When a satellite stands open on the ground, a bent steel strut props each of its wings. This piece is the socket for one end of a strut: one sits on the side wall, another under the wing. The strut's end is a round 12 mm peg that slides in parallel to the mounting face, with its axis 13 mm above that face. Two threaded M4 inserts, 34 mm apart, lie in line across the peg, one on each side. The strut pushes with about 120 N. The sockets stay on in flight, and with the wing folded only 24 mm is free between the two panels. Fitting and removing the strut must need no tool. Eight pieces a year.

A plain eye lets the peg slide in and out by hand, and holds the strut in every other direction. The hole is 12.3 mm, loose enough for a painted bar.

The folded wing limits the height. With the hole's axis at 13 mm, a 22 mm lug leaves 2.85 mm of metal above the hole and 2 mm of air to the other panel. The lug is 19 mm wide, with over 3 mm on each side of the hole, and 20 mm long so that the peg can't cock. At 120 N the stress is negligible; the walls are set by handling.

The foot is 46 by 20 mm and 5 mm thick. Its screws stand 17 mm off centre, so a 7 mm cap head clears the lug by 4 mm.

I mill it from 6061 in the vise, turn it over to face the foot, and drill the eye in a jig, so that all eyes sit at the same height.

The part in build123d (millimetres):

```python
"""Strut eye."""

from collections import namedtuple
from functools import cache
from build123d import *

UP = (Align.CENTER, Align.CENTER, Align.MIN)
DOWN = (Align.CENTER, Align.CENTER, Align.MAX)
X = Vector(1, 0, 0)
Y = Vector(0, 1, 0)
PITCH = {3: 0.5, 4: 0.7, 5: 0.8, 6: 1, 8: 1.25, 10: 1.5}
CLEAR = {3: 3.4, 4: 4.5, 5: 5.5, 6: 6.6, 8: 9, 10: 11}
SINK = 2.24  # countersunk head across, in screw diameters
Holes = namedtuple("Holes", "places d depth through thread reamed sink fine", defaults=(True, 0, False, 0, 0))


def frame(origin, z, x):
    return Location(Plane(origin, x_dir=x, z_dir=z))


def above(spots, z=0):
    return [Pos(x, y, z) for x, y in spots]


def clear(places, screw, depth, sunk=False):
    return Holes(places, CLEAR[screw], depth, sink=SINK * screw if sunk else 0)


def pitch_of(holes):
    return holes.fine or PITCH[holes.d]


STRUT_D = 12
EYE_BASE = (46, 20, 5)
EYE_LUG = (19, 22)
EYE_H = 13
EYE_SCREW = 17
EYE_SPOTS = [(-EYE_SCREW, 0), (EYE_SCREW, 0)]
EYE_HOLES = [
    clear(above(EYE_SPOTS, EYE_BASE[2]), 4, EYE_BASE[2]),
    Holes([frame((0, EYE_BASE[1] / 2, EYE_H), Y, X)], STRUT_D + 0.3, EYE_BASE[1]),
]


def drill(*sets):
    """Threads stand at their major diameter."""
    for holes in sets:
        with Locations(*holes.places):
            Cylinder((holes.d - (pitch_of(holes) if holes.thread else 0)) / 2, holes.depth, align=DOWN, mode=Mode.SUBTRACT)
            if holes.thread:
                Cylinder(holes.d / 2, holes.thread, align=DOWN, mode=Mode.SUBTRACT)
            if holes.sink:
                Cone(0, holes.sink / 2, holes.sink / 2, align=DOWN, mode=Mode.SUBTRACT)


@cache
def make_strut_eye():
    with BuildPart() as piece:
        Box(*EYE_BASE, align=UP)
        Box(EYE_LUG[0], EYE_BASE[1], EYE_LUG[1], align=UP)
        drill(*EYE_HOLES)
    return piece.part


result = make_strut_eye()
```
